This is the bottom sheet of a quadcopter's floor. With a second sheet above, it clamps four 5 mm arms and a centre piece, and it alone carries the nose.

Datum is the frame centre, x across, nose at -y. M3 screws pass up through it at (±15.25, ±15.25), (±12.7, 0), (±14.6, ±25.7) and (±13, -69.3); the last six hold posts. Leave M3 holes at (±10, ±10) for small flight boards, and a 12 x 19.4 mm opening in the middle that matches the centre piece.

The arms run out at 34.7 degrees to x, to motors at (±85.2, ±68) that each pull 15 N up. Stay outside the 63.5 mm propeller radius there. Two camera supports at x = ±11 need slots 2 mm wide from y -65.4 to -59.4. A soft bumper grips the nose edge, which needs 2 mm of upright face. We need 800 a year, cheaply.

A flat sheet with many holes, 800 a year, is a routing job: no tooling, and a change costs nothing. I use 2.5 mm phenolic laminate.

Four wings reach out to (25.5, 25.6), so the arms are clamped beyond their outer screws at (14.6, 25.7). Between the wings the plate draws in to a waist, since there is no arm to clamp there. The nose is 29 mm wide behind the camera and about 34 mm at the posts, well inside the 43 mm between the propeller discs.

Screw holes are 3.2 mm. A window in the nose takes out weight; its 0.9 mm corners suit a 1.5 mm cutter. The camera slots are cut to the nominal 6 x 2 mm, so any grip comes from the soft supports. The upper outer edge has a 0.5 mm chamfer, which leaves the 2 mm upright face for the bumper. Two 2.2 mm accessory holes sit at (±10.7, -35.5).

CAD program (build123d, mm):

```python
"""Lower plate."""

from build123d import *

PLATE_T = 2.5
M3_HOLE = 3.2  # ISO 273, fine
M2_HOLE = 2.2
CORNER_R = 1.2
WINDOW_R = 0.9
PLATE_CHAMFER = 0.5
MID_POST_X, MID_POST_Y = 14.6, 25.7
NOSE_POST_X, NOSE_POST_Y = 13, -69.3
KEY_SCREW_X = 12.7
STACK = 30.5  # flight stack pattern, 30.5 x 30.5 M3
MINI_STACK = 20  # flight stack pattern, 20 x 20 M3
ACCESSORY_HOLE = (10.7, -35.5)
BELLY_WINDOW = (12, 19.4)
WING = [(25.5, 25.6, 2), (25.5, 14.3, 2), (18, 6.2, 7)]
WAISTED = WING + [(x, -y, r) for x, y, r in reversed(WING)]
LOWER_HALF = [
    (0, 25.8, 32), (17, 30.6, 3),  # rear edge
    *WAISTED, (17.2, -31, 2), (17.2, -37.3), (14.5, -39.6), (14.5, -61, 3), (17, -64.5, 2), (16.8, -70.6, 2), (11.3, -74.4), (6.5, -70, 8),
]
LOWER_WINDOW = [(0, -49.6), (9.4, -41.6), (9.4, -52.5), (3, -62)]  # the nose window's +x half
CAMERA_W = 19  # micro FPV camera, 19 mm, M2 screws
CHEEK_T = 3
CHEEK_FOOT_TAB = (-65.4, -59.4)
TAB_SLOT_W = 2


def pair(x, y):
    return [(-x, y), (x, y)]


def square(side, y=0):
    return pair(side / 2, y - side / 2) + pair(side / 2, y + side / 2)


def flipped(corners):
    return [(-x, *rest) for x, *rest in reversed(corners)]


def whole(half):
    """The corners of an outline that is the same on both sides of x = 0."""
    return half + flipped([corner for corner in half if corner[0]])


def profile(corners, radius=CORNER_R):
    """A flat shape with rounded corners; a corner's third number is a radius of its own."""
    points = [corner[:2] for corner in corners]
    if sum(a[0] * b[1] - b[0] * a[1] for a, b in zip(points, points[1:] + points[:1])) < 0:
        points.reverse()
    radii = {corner[:2]: (*corner, radius)[2] for corner in corners}
    with BuildSketch() as shape:
        Polygon(*points, align=None)
        for r in sorted(set(radii.values()) - {0}):
            vertices = shape.vertices()
            fillet([vertices.sort_by_distance(point)[0] for point in points if radii[point] == r], r)
    return shape.sketch


MID_POSTS = pair(MID_POST_X, -MID_POST_Y) + pair(MID_POST_X, MID_POST_Y)
NOSE_POSTS = pair(NOSE_POST_X, NOSE_POST_Y)
KEY_SCREWS = pair(KEY_SCREW_X, 0)
CHEEK_X = (CAMERA_W + CHEEK_T) / 2


def tab_section(tab, grow=0):
    with BuildSketch() as section:
        SlotOverall(tab[1] - tab[0] + 2 * grow, TAB_SLOT_W + 2 * grow)
    return section.sketch


def tab_slots(tab):
    with BuildSketch() as slots:  # for the cheeks' tabs
        with Locations(pair(CHEEK_X, sum(tab) / 2)):
            add(tab_section(tab), rotation=90)
    return slots.sketch


with BuildPart() as plate:
    extrude(profile(whole(LOWER_HALF)), PLATE_T)
    chamfer(plate.edges().group_by(Axis.Z)[-1], PLATE_CHAMFER)
    with BuildSketch():
        RectangleRounded(*BELLY_WINDOW, CORNER_R)
        add(profile(whole(LOWER_WINDOW), WINDOW_R))
        add(tab_slots(CHEEK_FOOT_TAB))
    extrude(amount=PLATE_T, mode=Mode.SUBTRACT)
    with Locations(MID_POSTS + KEY_SCREWS + square(STACK) + NOSE_POSTS + square(MINI_STACK)):
        Hole(M3_HOLE / 2)
    with Locations(pair(*ACCESSORY_HOLE)):
        Hole(M2_HOLE / 2)

result = plate.part
```
